The back of our chest has two jobs. It stops the case from racking sideways, and it is the counterweight when children hang on open drawers. For that I need at least 5 kg, as far to the rear as possible.

Datum: centre line, neck face, floor. The rear posts have rebates 18 mm deep, from y = 520 to y = 538, and the back may not stand out beyond them. The posts' inner edges run from x = 440 at z = 302 out to 479 around z = 510 and in again to 444 at z = 760. The rebates reach 15 mm past those edges. Three rails lie against y = 520, with their middles at z = 312, 514 and 747.5. A wall bracket is screwed through the back into the top rail at x = ±20. The drawers' slides are fitted before the back goes on. 300 a year, painted.

Here weight is useful, so I fill the rebate with 18 mm MDF instead of the thin sheet that stiffness alone would need. At about 750 kg/m³ the panel weighs some 5.9 kg, all of it behind y = 520. MDF also keeps its size in a heated room.

The router cuts the outline from sheet. It follows the posts' inner edges with a 14 mm lap, which leaves 1 mm of play in the rebates. The panel is 458 mm high and 986 mm at its widest.

Twelve countersunk 4 mm screws, four to each rail, hold it against racking and let it come off again. They reach 27 mm into the rails. Two plain holes at x = ±20 pass the bracket's screws, so the bracket pulls on the rail and not on the MDF.

The model, in FreeCAD:

```python
"""Back."""

import FreeCAD as App
import Part
from FreeCAD import Vector

CASE_TOP = 760
BULGE = 550
REAR = 538
GLIDE_H = 3
INNER = [(444, CASE_TOP, 0), (444, 664, 75), (479, 560, 200), (479, 461, 260), (445, 335, 150), (421, 180, 520), (473, GLIDE_H, 0)]
LARGE = (4, 45)
SCREW_PLAY = 0.4
BACK_T = 18  # the heavy back is the counterweight of the open drawers
BACK_LAP = 14
BACK_SCREW_X = (-375, -125, 125, 375)
RAIL_T, TOP_RAIL_T = 20, 25
RAIL_Z = {"top": CASE_TOP - TOP_RAIL_T, "middle": 504, "bottom": 302}
RAIL_H = {"top": TOP_RAIL_T, "middle": RAIL_T, "bottom": RAIL_T}
BACK_SCREWS = [(RAIL_Z[level] + RAIL_H[level] / 2, x) for level in RAIL_Z for x in BACK_SCREW_X]
STRAP_Z = CASE_TOP - TOP_RAIL_T / 2
BRACKET_SCREW_X = (-20, 20)


def shifted(corners, by, hand=1):
    return [Vector(hand * (x + by), REAR, z) for x, z, r in corners]


def opening(margin, low, high, thickness):
    """A board between the posts from low to high, wider by a margin at each side."""
    outline = shifted(INNER, margin) + shifted(INNER, margin, -1)[::-1]
    face = Part.Face(Part.makePolygon(outline + outline[:1]))
    board = face.extrude(Vector(0, -thickness, 0))
    # each height has one corner at either side
    for _, z, r in INNER[1:-1]:
        corners = [e for e in board.Edges if all(abs(v.Z - z) < 1 for v in e.Vertexes)]
        board = board.makeFillet(r, corners)
    band = Part.makeBox(
        2 * BULGE, 4 * thickness, high - low, Vector(-BULGE, REAR - 2 * thickness, low)
    )
    return board.common(band)


def hole(x, z):
    return Part.makeCylinder(
        (LARGE[0] + SCREW_PLAY) / 2, BACK_T, Vector(x, REAR, z), Vector(0, -1, 0)
    )


def countersunk_hole(x, z):
    # 90 degree head, as deep as its radius
    head = Part.makeCone(LARGE[0], 0, LARGE[0], Vector(x, REAR, z), Vector(0, -1, 0))
    return hole(x, z).fuse(head)


holes = [countersunk_hole(x, z) for z, x in BACK_SCREWS]
holes += [hole(x, STRAP_Z) for x in BRACKET_SCREW_X]

back = opening(BACK_LAP, RAIL_Z["bottom"], CASE_TOP, BACK_T).cut(holes)

result = back
Part.show(result)
```
